Two parallel tubes run across a drone's landing gear, from one pair of legs to the other. When one end of a skid touches down first, the tubes try to move separately. A tie near each end holds them together.

Requirements:

- Tubes: aluminium, painted, 16 mm outside with a 1 mm wall. Their axes are 50 mm apart and parallel.
- The tie slides on over the tubes' ends and must then stay where it is put.
- Force between the tubes: up to 150 N, along them or square to them, in a hard landing.
- The thin tube walls must not be drilled or dented.
- Wet grass, mud and fertiliser dust are normal.
- 40 a year.

Drilling is ruled out and a pinch clamp could dent a 1 mm wall, so the tie is bonded to both tubes. On paint the bond would hold no better than the paint does, so the paint must come off each tube from its end as far in as the tie reaches. The bare metal and the holes in the nylon are then roughened and degreased. The tie itself only has to be a bar with two accurate holes. PA12 stands wet and dirt, and at 40 a year I print it without tooling.

It is 8 mm thick. Less the chamfers, each tube has about 7 mm of bonded length, or π x 16 x 7 = 350 mm². At 150 N the adhesive sees 0.4 MPa in plain shear. A force along the tubes also tilts the tie, with 150 N x 25 mm = 3.75 N m on each bond. That adds about 3 MPa and is to be tested.

The holes are 16.3 mm, which allows for print tolerance and a film of adhesive. They are chamfered by 0.5 mm on both sides, so the tie goes on either way round. The bar is 76 x 26 mm with round ends concentric with the holes, leaving 4.85 mm of nylon around each tube. Its outer edges have 1 mm chamfers.

The model, in CadQuery:

```python
"""Cross tie. The bar that joins the ends of the two cross tubes."""

import cadquery as cq

LEAD_IN = 0.5
LEG_Y = 25
PRINT_PLAY = 0.3
CROSS_D = 16
CROSS_TIE_D, CROSS_TIE_T = 26, 8

tie = (
    cq.Workplane("XY")
    .slot2D(2 * LEG_Y + CROSS_TIE_D, CROSS_TIE_D, 90)
    .extrude(CROSS_TIE_T)
    .faces("|Z")
    .edges()
    .chamfer(1)
)
tie = (
    tie.faces(">Z")
    .workplane(origin=(0, 0, CROSS_TIE_T))
    .pushPoints([(0, -LEG_Y), (0, LEG_Y)])
    .hole(CROSS_D + PRINT_PLAY)
)
tie = (
    tie.faces("|Z")
    .edges("%CIRCLE")
    .edges(cq.selectors.RadiusNthSelector(0))
    .chamfer(LEAD_IN)
)

result = tie
```
